A hand-wound reel on a robot holds 68 m of light twin wire, about 1.1 kg. This part is its core: it turns on a fixed screw and carries the two side discs.

- Axle: a shoulder screw, 12 mm diameter, with 50 mm between the mounting face and its head.
- On the same shoulder sit a 0.5 mm shim and a wave washer that is 0.9 mm high when it presses with 20 N. This washer brakes the reel, so the stack must come out right.
- Discs: aluminium, 3 mm thick, 178 mm across, one at each end. Each has a 13 mm centre hole and three holes for M3 x 10 countersunk screws on a 27 mm circle, at equal angles.
- Turned by hand, outdoors, never oiled.
- 25 a year.

The length follows from the brake: 50 - 0.5 - 0.9 - 2 x 3 = 42.6 mm. The washer then stands at 0.9 mm and presses with its 20 N.

Acetal runs dry on a stainless or steel screw and takes threads, so the hub needs neither a bush nor inserts. The 12.2 mm bore leaves 0.2 mm to turn freely. The discs' 13 mm holes stay clear of the screw, so only the hub bears on it.

The outside is 40 mm. That leaves about 5 mm of wall outside the M3 threads, and 69 mm of depth under the discs' rim for the wire.

Each end has three M3 threads, 10 mm deep. The screws reach 7 mm into them, which suits plastic. The hub is turned and parted off from bar, then faced in soft jaws, so that both ends are square to the bore and the discs run true.

The part in FreeCAD (millimetres):

```python
"""Reel hub."""

import math
import FreeCAD as App
import Part
from FreeCAD import Vector

Z = Vector(0, 0, 1)
PITCH = {3: 0.5, 4: 0.7, 5: 0.8, 6: 1, 8: 1.25, 10: 1.5, 12: 1.75, 16: 1.5, 22: 1.5, 24: 1.5, 25: 1.5}
REEL_HUB = (40, 42.6)
REEL_PCD = 27
REEL_BORE = 12.2


def polar(radius, angle, centre=(0, 0)):
    return (centre[0] + radius * math.cos(math.radians(angle)), centre[1] + radius * math.sin(math.radians(angle)))


def bolt_circle(diameter, count, start=45, centre=(0, 0)):
    return [polar(diameter / 2, start + 360 * k / count, centre) for k in range(count)]


def tap(shape, size, depth, starts, along=Z):
    """Blind tapped holes; the tapping drill runs two pitches further."""
    core, drilled = round(size - PITCH[size], 1), depth + 2 * PITCH[size]
    for start in starts:
        thread = Part.makeCylinder(size / 2, depth, start, along)
        drill = Part.makeCylinder(core / 2, drilled, start, along)
        tip = Part.makeCone(core / 2, 0, 0.3 * core, start + along * drilled, along)
        shape = shape.cut(thread.multiFuse([drill, tip]))
    return shape


diameter, length = REEL_HUB
hub = Part.makeCylinder(diameter / 2, length)
hub = hub.cut(Part.makeCylinder(REEL_BORE / 2, length + 2, Vector(0, 0, -1)))
hub = hub.makeChamfer(0.5, [e for e in hub.Edges if isinstance(e.Curve, Part.Circle)])
hub = tap(hub, 3, 10, [Vector(*hole, 0) for hole in bolt_circle(REEL_PCD, 3, 0)])
hub = tap(hub, 3, 10, [Vector(*hole, REEL_HUB[1]) for hole in bolt_circle(REEL_PCD, 3, 0)], along=-Z)

result = hub.removeSplitter()
Part.show(result)
```
